Design the surround of a camera that looks out through a robot's plastic cover; 240 are needed a year. The cover is 3 mm thick, leans back by 1 degree, and has an opening of 166 x 56 mm with 6 mm corners. Taking the cover's outer face as zero, the camera's front, 78 x 26 mm and upright, lies 18 mm behind it, in the middle of the opening. From the edges of that front the view must stay free to 40 degrees on either side and 20 degrees up and down. The part hides the gap between camera and cover, and bears only light touches in dry rooms.

The part is a frame and a funnel in one piece. The frame, 176 x 66 mm and 3 mm thick, laps the cover by 5 mm all round, which hides the opening's edge and gives room for glue. Two short ribs behind it enter the opening with 0.3 mm at each end and centre the part sideways while the glue sets. With these two alone it can slip about 2.5 mm up or down, and the throat then strikes the camera. So four more ribs set its height. They are 10 mm long, 1.6 mm thick and 3 mm deep, and stand 70 mm to either side of the middle, with their outer faces 27.7 mm above and below it. That leaves 0.3 mm at the opening's upper and lower edges too, and even at its lowest the throat clears the camera by 0.3 mm.

The funnel narrows from 120 x 46 mm at the front to a throat of 80 x 28 mm, 1 mm clear of the camera at its left and right. The part leans with the cover and the camera does not, so the throat sits 0.4 mm low and leaves 0.6 mm above the camera and 1.4 mm below. The throat ends 21 mm behind the cover, so the camera stands about 3 mm inside it and only this narrow slit shows. From the camera's edges the mouth leaves about 45 degrees sideways and 25 up and down.

I print it in PETG on the frame's face. The show side is then flat on the bed, and the funnel rises from it with walls 2 to 3 mm thick that need no support.

CAD program (FreeCAD, mm):

```python
"""Deck bezel."""

import math
import FreeCAD as App
import Part
from FreeCAD import Vector

MOULDED = 2.5
CAMERA_W = 78
CAMERA_H = 26
WINDOW_W, WINDOW_H, WINDOW_LAP, WINDOW_MOUTH, FUNNEL, FRAME_T = 176, 66, 5, (120, 46), 21, 3


def centred(width, height, radius, z):
    """A wire round a rectangle with round corners, level at z."""
    x, y = width / 2 - radius, height / 2 - radius
    rounds = []
    for k, (cx, cy) in enumerate([(-x, -y), (x, -y), (x, y), (-x, y)]):
        angles = [math.radians(180 + 90 * k + turn) for turn in (0, 45, 90)]
        rounds.append([Vector(cx + radius * math.cos(a), cy + radius * math.sin(a), z) for a in angles])
    edges = []
    for (start, middle, end), following in zip(rounds, rounds[1:] + rounds[:1]):
        edges.append(Part.Arc(start, middle, end).toShape())
        edges.append(Part.LineSegment(end, following[0]).toShape())
    return Part.Wire(edges)


def rib_box(x, y, width, height):
    return Part.makeBox(width, height, 3, Vector(x - width / 2, y - height / 2, -3))


def funnel_room(mouth, wall=0.0):
    """A camera's window, which narrows from the face of its frame to a short throat."""
    def throat(z, grow):
        return centred(CAMERA_W + 2 + 2 * grow, CAMERA_H + 2 + 2 * grow, 9 + grow, z)

    sections = [
        centred(mouth[0] + 2.6 * wall, mouth[1] + 2.6 * wall, 6 + wall, FRAME_T),
        throat(FRAME_T - FUNNEL, 1.1 * wall + 0.1),
        throat(-FUNNEL, wall),
    ]
    return Part.makeLoft(sections, True, True)


rib = [size - 2 * WINDOW_LAP - 0.6 for size in (WINDOW_W, WINDOW_H)]

bezel = Part.Face(centred(WINDOW_W, WINDOW_H, 10, 0)).extrude(Vector(0, 0, FRAME_T))
bezel = bezel.makeChamfer(1.5, [e for e in bezel.Edges if abs(e.CenterOfMass.z - FRAME_T) < 0.01])

ribs = []
for side in (-1, 1):  # these find the cover's window
    ribs.append(rib_box(side * (rib[0] / 2 - 0.8), 0, 1.6, rib[1] - 14))
    for x in (-70, 70):  # beside the funnel, and short of the window's round corners
        ribs.append(rib_box(x, side * (rib[1] / 2 - 0.8), 10, 1.6))

bezel = bezel.multiFuse(ribs + [funnel_room(WINDOW_MOUTH, MOULDED)]).removeSplitter()

# the root of the funnel, under the frame and inside the ribs
root = [
    e for e in bezel.Edges
    if abs(e.CenterOfMass.z) < 0.01
    and abs(e.CenterOfMass.x) < rib[0] / 2 - 1.7
    and abs(e.CenterOfMass.y) < rib[1] / 2 - 1.7
]
bezel = bezel.makeFillet(1, root)

result = bezel.cut(funnel_room(WINDOW_MOUTH))
Part.show(result)
```
